Hang a servo motor upright below the ball screw that lifts a wafer pod opener's door, in line with the screw. The bracket stands on the floor of an aluminium housing. Sizes run from the screw's axis and the motor's flange.

- Motor: 40 mm square, 0.56 kg, with a 30 mm pilot 2.5 mm high. It is held by two M4 screws from below, diagonally opposite on a 46 mm circle. Peak torque 0.48 N m.
- Floor: 21 mm in front of the axis, 8 mm thick, reached only from behind.
- Coupling: 20 mm across, starting 15 mm above the flange. Its lower clamp screw is 20 mm above the flange and 6.6 mm to the right, and is turned from behind with the motor in place.
- Room: 21 mm behind the axis to a cover, 45 mm to the right, 52 mm to the left.
- Indoors, 5 to 30 °C.
- Quantity: 300 a year.

The motor drives the screw through a short coupling, so its axis must sit at exactly 21 mm from the floor. Foot and pilot bore are therefore milled in one set-up, from a block of 6061-T6, and the part is anodised.

The block is 60 mm wide, 41.5 mm deep and 29 mm high. It stays 0.5 mm clear of the cover. The 30 mm bore runs right through: its lower end centres the motor's pilot, and the rest gives the 20 mm coupling 5 mm of air all round.

A window in the back, 20 mm wide and open at the top, starts 14 mm above the flange. Through it a key reaches the coupling's clamp screw.

Loads are small. The motor weighs 5.5 N, and 0.48 N m across 46 mm puts about 10 N on each of its two screws. Four M4 × 25 screws hold the foot. Their heads are sunk from behind to 18 mm above the floor, so they engage 7 mm of its 8.

CAD program (FreeCAD, mm):

```python
"""Motor bracket."""

import math
import FreeCAD as App
import Part
from FreeCAD import Vector

FRONT = Vector(0, -1, 0)
UP = Vector(0, 0, 1)
ORIGIN, SIDES = Vector(0, 0, 0), (-1, 1)
HOUSING_T = 35
FLOOR_T = 8
FLOOR_Y = FLOOR_T - HOUSING_T
SCREW_Y = -6
CENTRE_HEIGHT = SCREW_Y - FLOOR_Y
MOTOR_PILOT = 30
MOTOR_PCD = 46
MOTOR_BRACKET_HALF, MOTOR_BRACKET_H, MOTOR_BRACKET_BACK, COUPLING_WINDOW, COUPLING_WINDOW_X = 30, 29, 20.5, (20, 30, 4.5), 2
THREAD_PITCH = {2: 0.4, 3: 0.5, 4: 0.7, 5: 0.8, 6: 1, 8: 1.25}
CLEARANCE = {2: 2.4, 3: 3.4, 4: 4.5, 5: 5.5, 6: 6.6, 8: 9}
COUNTERBORE = {2: 4.2, 3: 6, 4: 8, 5: 9.5, 6: 11, 8: 14}


class Screws:
    """A pattern of like screws: where their heads bear, the way they point, the length that they pass freely, and how deep the heads are sunk."""

    def __init__(self, d, length, seats, way, grip, sunk=0):
        self.d = d
        self.length = length
        self.seats = seats
        self.way = way
        self.grip = grip
        self.sunk = sunk

    def mouths(self):
        return [s + self.way * self.grip for s in self.seats]


def on_circle(pcd, angles, z):
    return [Vector(pcd / 2 * math.cos(math.radians(a)), pcd / 2 * math.sin(math.radians(a)), z) for a in angles]


MOTOR_BRACKET_SCREWS = Screws(4, 25, [Vector(sx * 23.5, 18 - CENTRE_HEIGHT, z) for sx in SIDES for z in (7, 22)], FRONT, 18, 24)
MOTOR_SCREWS = Screws(4, 12, on_circle(MOTOR_PCD, (45, 225), -5), UP, 5)


def drill(shape, d, depth, points=(ORIGIN,), way=UP):
    return shape.cut([Part.makeCylinder(d / 2, depth, p, way) for p in points])


def clear(shape, screws):
    """Clearance holes, with their counterbores."""
    shape = drill(shape, CLEARANCE[screws.d], screws.grip, screws.seats, screws.way)
    if screws.sunk:
        shape = drill(shape, COUNTERBORE[screws.d], screws.sunk, screws.seats, screws.way * -1)
    return shape


def thread_depth(screws):
    return math.ceil(2 * (screws.length - screws.grip + 1.5 * THREAD_PITCH[screws.d])) / 2


def tap(shape, screws):
    """Tapped holes, blind with the drill's run-out below the thread."""
    pitch = THREAD_PITCH[screws.d]
    shape = drill(shape, screws.d, thread_depth(screws), screws.mouths(), screws.way)
    return drill(shape, screws.d - pitch, thread_depth(screws) + 1.5 * pitch, screws.mouths(), screws.way)


part = Part.makeBox(2 * MOTOR_BRACKET_HALF, MOTOR_BRACKET_BACK + CENTRE_HEIGHT, MOTOR_BRACKET_H,
                    Vector(-MOTOR_BRACKET_HALF, -CENTRE_HEIGHT, 0))
back_corners = [e for e in part.Edges
                if e.BoundBox.ZLength > MOTOR_BRACKET_H / 2 and e.CenterOfMass.y > MOTOR_BRACKET_BACK - 0.01]
part = part.makeFillet(2, back_corners)
part = drill(part, MOTOR_PILOT, MOTOR_BRACKET_H)

# the way to the coupling's screw
w, h, r = COUPLING_WINDOW
window = Part.makeBox(w, MOTOR_BRACKET_BACK, h, Vector(COUPLING_WINDOW_X - w / 2, 0, MOTOR_BRACKET_H - h / 2))
window = window.makeFillet(r, [e for e in window.Edges if e.BoundBox.YLength > MOTOR_BRACKET_BACK / 2])
part = part.cut(window)

part = clear(part, MOTOR_BRACKET_SCREWS)
part = tap(part, MOTOR_SCREWS)

result = part
Part.show(result)
```
